- Removable top of a small robot vacuum, over its dust bin. 200,000 a year.
- Datum: the robot's axis at deck level; y forward, z up.
- It lies in a recess 201.4 mm across and 1.9 deep. Ahead of y = 50 the deck falls away at 6.5 degrees.
- Three slots pass through the deck at 30, 150 and 270 degrees from +x. They are 13, 13 and 5 wide and span radii 96.4 to 100.5. Each has a catch edge at radius 100.05, z = -11.5.
- The bin's cover lies at z = 0.9 and must be held down.
- A switch surround, 27.5 x 26.5, stands through the lid at y = -57. Its top, at z = 3.9, is the height limit.
- One hand opens it without a tool, by a push on its front. The rear edge must then rise at least 15 mm.
- People will lean on it.

A wide, flat cover with integral snaps suits ABS, injection moulded, with a 2 mm plate.

The lid rocks on a rib that stands on the deck along y = 50. The rear edge is 150 mm behind it, so 6.5 degrees lifts it 17 mm.

Three tabs reach into the slots. Two, 10 mm wide, lie on the rocking line and hardly rise when the lid tilts. The third, at the rear, is only 4 mm wide, so that it lets go easily. Each barb overlaps its catch by 0.7 mm and has a ramp on both sides. With 1.2 mm at the root and 12.4 mm to the crest, the strain is 1.5 x 1.2 x 0.7 / 12.4² = 0.8 %, which ABS bears repeatedly.

A grid of ribs 0.6 mm deep meets the bin's cover. A ring of 84 mm radius ends 0.2 mm above the deck and lands on it when someone leans on the lid. The opening for the surround is 28 x 27 mm with a rounded edge.

CAD program (CadQuery, mm):

```python
"""Lid. Here z = 0 is the floor; the brief's datum, the deck, lies at z = 49.5."""

import math
import cadquery as cq

SHUT_DRAFT = 3
WALL, THIN = 1.6, 1.2
PLAY = 0.2
TOP = 53
DECK_Z = 49.5
LID_R, LID_FLAT_R, LID_STEP, LID_EDGE_Z, LID_WALL = 99.7, 95.8, 0.7, 51.3, 2
LID_UNDER = TOP - LID_WALL
LID_RIB, LID_RIB_PITCH, LID_RING_R = 1, 40, 84
LID_PIVOT_Y = 50
TABS = [(30, 10), (150, 10), (270, 4)]  # angle and width: two on the pivot line and a light one at the rear
TAB_CATCH_Z = 38
TAB_CREST_Z = 37
TAB_CATCH_R = 100.05
BARB = 0.7
BUTTON_AT = (0, -57)
SURROUND = (27.5, 26.5)
SURROUND_R = 2.8
BIN_TOP = 49.2


def spun(profile):
    """An (r, z) profile revolved about the upright axis."""
    return cq.Workplane("XZ").polyline(profile).close().revolve(360, (0, 0, 0), (0, 1, 0))


def tab_wedge(angle, width):
    """The width of a lid tab, which narrows downward."""
    downward = cq.Plane(origin=(0, 0, DECK_Z), xDir=(1, 0, 0), normal=(0, 0, -1))
    return (
        cq.Workplane(downward)
        .center(LID_R, 0)
        .rect(20, width)
        .extrude(DECK_Z - (TAB_CREST_Z - 3), taper=SHUT_DRAFT)
        .rotate((0, 0, 0), (0, 0, 1), angle)
    )


def make_lid():
    rib_z = BIN_TOP + THIN
    skirt = LID_R - WALL
    lid = spun([
        (0, TOP), (LID_FLAT_R, TOP), (LID_FLAT_R + 0.5, TOP - LID_STEP), (LID_R, LID_EDGE_Z), (LID_R, DECK_Z),
        (skirt, DECK_Z), (skirt, DECK_Z + 0.6), (LID_FLAT_R - 0.8, LID_UNDER), (0, LID_UNDER),
    ])

    # a grid of ribs that holds the bin down, inside a ring that meets the deck when the lid is leant on
    rib_plane = cq.Workplane("XY", origin=(0, 0, rib_z))
    rib_height = LID_UNDER - rib_z
    ribs = rib_plane.rarray(LID_RIB_PITCH, 1, 4, 1).rect(LID_RIB, 2 * LID_R).extrude(rib_height)
    cross_ribs = rib_plane.rarray(1, LID_RIB_PITCH, 1, 5).rect(2 * LID_R, LID_RIB).extrude(rib_height)
    grid = ribs.union(cross_ribs).intersect(rib_plane.circle(LID_RING_R).extrude(rib_height))
    r0, r1 = LID_RING_R - LID_RIB / 2, LID_RING_R + LID_RIB / 2
    ring = spun([(r0, LID_UNDER), (r0, DECK_Z + PLAY), (r1, DECK_Z + PLAY), (r1, LID_UNDER)])
    lid = lid.union(grid).union(ring)

    # the rib that the lid rocks on
    chord = 2 * math.sqrt((LID_R - 4) ** 2 - LID_PIVOT_Y**2)
    pivot = (
        cq.Workplane("XY", origin=(0, LID_PIVOT_Y - LID_RIB / 2, DECK_Z))
        .rect(chord, LID_RIB)
        .extrude(LID_UNDER - DECK_Z)
    )
    lid = lid.union(pivot)

    # snap tabs, with a lead-in below the barb and a ramp above it
    face, crest, tip = LID_R + 0.15, TAB_CATCH_R + BARB, TAB_CREST_Z - 2.2
    barb = [(face, TAB_CATCH_Z + 0.2), (crest, TAB_CREST_Z + 0.1), (crest, TAB_CREST_Z - 0.2), (LID_R - 0.2, tip)]
    tab_ring = spun([(LID_R, DECK_Z), *barb, (LID_R - 1, tip), (LID_R - THIN, DECK_Z)])
    for angle, width in TABS:
        lid = lid.union(tab_ring.intersect(tab_wedge(angle, width)))

    # the button's opening, with a rounded edge
    opening = (
        cq.Workplane("XY", origin=(*BUTTON_AT, DECK_Z))
        .rect(SURROUND[0] + 2 * 0.25, SURROUND[1] + 2 * 0.25)
        .extrude(TOP - DECK_Z)
        .edges("|Z")
        .fillet(SURROUND_R + 0.25)
    )
    return (
        lid.cut(opening)
        .faces(">Z")
        .edges()
        .filter(lambda e: e.Center().y < BUTTON_AT[1] + SURROUND[1])
        .fillet(0.4)
    )


result = make_lid()
```
